Two of these rails form the long sides of a gimbal bridge that carries a camera mast; that makes 40 a year, and one design should serve both sides. Put the datum where the mast's pivot axis crosses the rail's inner face.

There, a flanged bearing 22 mm across and 7 mm wide enters from the inside; its flange is 25 x 1.5 mm. Two 4 mm hardened stop pins are pressed in 18 mm either side of it, along the rail. A damper bolts to the outer face with four M3 screws at ±13 mm along and ±9 mm up. The end blocks are 20 mm high where they meet the rail and 36 mm between the rails, with outer faces at ±82 mm and M4 threads at ±72 mm along, ±5 mm up.

An emergency stop puts 900 N on the bearing, across the rail's length, or 760 N on each pin, acting 5.8 mm inside the datum face.

The stop pins choose the alloy. Each 760 N acts 9.3 mm from the middle of its hole, so the pressure at the hole's edge peaks near 6 x 760 x 9.3 / (4 x 7²) + 760 / (4 x 7) = 240 MPa. That is too close to the yield of 6061, so the rail is 7075, 7 mm thick.

It is 20 mm high at the ends, to match the blocks, and 30 mm at the bearing, with 60 mm radii between. That leaves 4 mm above and below the bore. Taken as a beam on its end screws, the rail sees 900 x 144 / 4 = 32 N m there, and 32,400 / 636 = 51 MPa.

Every rail gets the damper's threads, though only one side may use them: a second part number would cost more than the four holes. Milling cuts the outline, and all holes run square through the plate, so bearing bore and pin holes can be reamed in one set-up.

The model, in build123d:

```python
"""Bridge rail. The origin is the brief's datum; x runs along the rail, y up and z outward."""

from collections import namedtuple
from build123d import *

TIGHT, BEARING_TIGHT = 0.02, 0.01  # interference of a pressed dowel and of a pivot bearing
PITCH = {2.5: 0.45, 3: 0.5, 4: 0.7, 5: 0.8, 6: 1, 9: 0.5}
CLEAR = {2.5: 2.9, 3: 3.4, 4: 4.5, 5: 5.5}
Pivot = namedtuple("Pivot", "od wide flange flange_t inner_ring_od outer_ring_bore collar_t")  # a flanged bearing, and the shaft's collar behind it; only od is used here
INNER_PIVOT = Pivot(22, 7, 25, 1.5, 12.1, 19.2, 1.5)  # F608; it takes the 900 N of an emergency stop
STOP_PIN = 4
INNER_STOP_R = 18
DAMPER_HOLES = [(x, y) for x in (-13, 13) for y in (-9, 9)]
BRIDGE_HALF, RAIL_T, RAIL_HIGH, RAIL_BOSS = 82, 7, 20, 30
END_SCREW_X = 10
END_SCREW_Z = 5
Hole_ = namedtuple("Hole_", "at along d depth kind", defaults=["drill"])  # kind: drill, blind, ream, tap or blind tap


def rod(d, a, b):
    a, b = Vector(a), Vector(b)
    return Solid.make_cylinder(d / 2, (b - a).length, Plane(a, z_dir=b - a))


def drill(holes):
    """Cuts these holes into the part that is being built; under a blind thread the core hole runs on for two pitches."""
    for h in holes:
        at, along = Vector(h.at), Vector(h.along).normalized()
        add(rod(h.d, at, at + along * h.depth), mode=Mode.SUBTRACT)
        if h.kind == "blind tap":
            add(rod(h.d - PITCH[h.d], at, at + along * (h.depth + 2 * PITCH[h.d])), mode=Mode.SUBTRACT)


RAIL_HOLES = ([Hole_((0, 0, RAIL_T), (0, 0, -1), INNER_PIVOT.od - BEARING_TIGHT, RAIL_T, "ream")]
              + [Hole_((x, 0, RAIL_T), (0, 0, -1), STOP_PIN - TIGHT, RAIL_T, "ream") for x in (-INNER_STOP_R, INNER_STOP_R)]
              + [Hole_((x, y, RAIL_T), (0, 0, -1), 3, RAIL_T, "tap") for x, y in DAMPER_HOLES]
              + [Hole_((sx * (BRIDGE_HALF - END_SCREW_X), sy * END_SCREW_Z, RAIL_T), (0, 0, -1), CLEAR[4], RAIL_T) for sx in (-1, 1) for sy in (-1, 1)])

with BuildPart() as rail:
    with BuildSketch() as side:
        Polygon(*[(sx * x, sy * high / 2) for sy in (-1, 1) for sx, x, high in ((-sy, BRIDGE_HALF, RAIL_HIGH), (-sy, 50, RAIL_HIGH), (-sy, 20, RAIL_BOSS), (sy, 20, RAIL_BOSS), (sy, 50, RAIL_HIGH), (sy, BRIDGE_HALF, RAIL_HIGH))][::-1], align=None)
        fillet(side.vertices().filter_by_position(Axis.X, -60, 60), 60)
        fillet(side.vertices().filter_by(lambda v: abs(v.X) > BRIDGE_HALF - 1), 3)
    extrude(amount=RAIL_T)
    drill(RAIL_HOLES)

result = rail.part
```
